- One of four corner posts of a five-level rack that rides on a guided vehicle.
- Datum: top of its foot plate. The plate is 40 mm wide, of aluminium, with a vent hole on the post's axis.
- Rails of 30 mm square aluminium tube are welded to its front and inner faces, centred at 390, 644, 898, 1,152 and 1,406 mm.
- A 3 mm cap closes it; the rack's top is at 1,454 mm.
- Near the foot it passes a cut-out 32 mm wide in a sheet cover.
- Load: a quarter of five levels at 35 kg each, 430 N downward. The front posts are tied to the vehicle's tower and hold the rack upright.
- 120 a year.

The rails are 30 mm square tube, so the post is too: faces of equal width give straight, full welds, and 30 mm passes the 32 mm cut-out. The wall is 3 mm, thick enough to weld without burning through.

The length is 1,454 − 3 = 1,451 mm, sawn square at both ends. Nothing is drilled: the rails are welded on, and the foot's hole vents the post when the cap closes it.

6063 is the common alloy for such tube. The load makes 430 / 324 mm² = 1.3 MPa. Even if the post stood alone, with its top free, it would buckle only at π² × 70,000 × 39,852 / (2 × 1,451)² = 3.3 kN, over seven times the load. The rails at each level make it stiffer still.

CAD program (CadQuery, mm):

```python
"""Rear post."""

import cadquery as cq

DECK_Z = 200
RACK_TOP = 1660
POST = 30
POST_WALL = 3
CAP_T = 3
POST_FOOT_T = 6

POST_L = RACK_TOP - CAP_T - DECK_Z - POST_FOOT_T

result = (
    cq.Workplane("XY")
    .rect(POST, POST)
    .extrude(POST_L)
    .edges("|Z")
    .fillet(1)
    .cut(cq.Workplane("XY").rect(POST - 2 * POST_WALL, POST - 2 * POST_WALL).extrude(POST_L))
)
```
